- Backs the soft front bumper of a driverless mower, and its contact switch.
- Datum: centreline, and the plane of the two arms' top edges, on which the part rests. Distances run rearward from a cross line.
- Arms: 12 mm thick, centred 339 mm each side, each with M6 threads at 62 and 104 mm.
- Foam bumper, glued on from below. Its rear edge lies at 34 mm, straight for 225 mm each side, then sweeps back to 74 mm at the arms.
- Switch strip: 770 mm long, glued upright with its back at -10 mm, from 5 to 16 mm above the plane. Its 6 mm lead leaves rearward, 300 mm right of centre. At its left end a 4 mm tail, which holds the end resistor, runs rearward past the part, centred 382.5 mm from the centreline.
- Push: 250 N rearward at the middle, by which the switch has tripped.
- 300 a year; rain and washing.

The switch needs a firm upright face and the foam a flat one, so the part is an angle: 3 mm S235, bent once, with a 16 mm front flange. It is 760 mm long: it backs nearly the whole strip, and its left end clears the resistor's tail by 0.5 mm.

The push bends the plate in its own plane, between arms 678 mm apart: 250 x 678 / 4 = 42 N m. The plate is 42 mm deep at the middle, and without the flange gives 882 mm³, so 48 MPa.

Its rear edge follows the foam's, 2 mm short in the middle and just under 3 mm short at the arms, so between the arms no steel edge shows beyond the soft part but those of the tabs, which overhang the arms by 2 mm. Two tabs, 16 mm wide, run back along the arms to 114 mm and take the M6 screws in 6.6 mm holes. An 8 mm slot in the flange lets the switch's lead through. The laser cuts all this in the flat blank. Against rain and washing the bent part is painted, before the switch and the foam are glued on.

The part in build123d (millimetres):

```python
"""Bumper carrier. Lies on the foam bumper and follows its rear edge; two tabs run back along the arms."""

from build123d import *

LEFT, RIGHT = SIDES = (-1, 1)
CLEAR = {3: 3.4, 4: 4.5, 5: 5.5, 6: 6.6, 8: 9, 10: 11, 12: 13}
ARM_Y = 333
ARM = 12
CARRIER = 3
CARRIER_SCREWS = (62, 104)
EDGE_L = 772
CARRIER_FACE = -10
CARRIER_FLANGE = 16
STRIP_LEAD_Y = 300
WING_EDGE = 34
WING_STRAIGHT = 225
WING_ROOT = 74


def bent(corners, thickness, radius):
    """The section of a sheet whose middle runs through corners, bent at that inside radius."""
    with BuildSketch() as sketch:
        with BuildLine():
            FilletPolyline(*corners, radius=radius + thickness / 2)
        trace(line_width=thickness)
    return sketch.sketch


class Block(BasePartObject):
    """A box between two values on each axis, its upright edges rounded by radius."""

    def __init__(self, xs, ys, zs, radius=0, mode=Mode.ADD):
        box = Solid.make_box(*(abs(b - a) for a, b in (xs, ys, zs)), Plane((min(xs), min(ys), min(zs))))
        super().__init__(box.fillet(radius, box.edges().filter_by(Axis.Z)) if radius else box, mode=mode)


end, outside, tab, middle = EDGE_L / 2 - 6, ARM_Y + ARM + 2, CARRIER_SCREWS[1] + 10, CARRIER / 2
with BuildPart() as carrier:
    with BuildSketch(Plane.XZ):
        add(bent([(CARRIER_FACE + middle, CARRIER_FLANGE), (CARRIER_FACE + middle, middle), (tab + 5, middle)], CARRIER, CARRIER))
    extrude(amount=end, both=True)
    with BuildSketch():
        with BuildLine():
            root = TangentArc((WING_EDGE - 2, WING_STRAIGHT), (WING_ROOT - 4, ARM_Y - 2), tangent=(0, 1))
            Polyline(root @ 0, (WING_EDGE - 2, 0), (CARRIER_FACE - 1, 0), (CARRIER_FACE - 1, end), (2, end), (12, outside), (tab, outside), (tab, ARM_Y - 2), root @ 1)
        make_face()
        mirror(about=Plane.XZ)
    extrude(amount=2 * CARRIER_FLANGE, both=True, mode=Mode.INTERSECT)
    with Locations(*[(x, side * (ARM_Y + ARM / 2)) for side in SIDES for x in CARRIER_SCREWS]):
        Hole(CLEAR[6] / 2)
    Block((CARRIER_FACE - 1, 0), (STRIP_LEAD_Y - 4, STRIP_LEAD_Y + 4), (8, 2 * CARRIER_FLANGE), mode=Mode.SUBTRACT)  # for the switch strip's lead

result = carrier.part
```
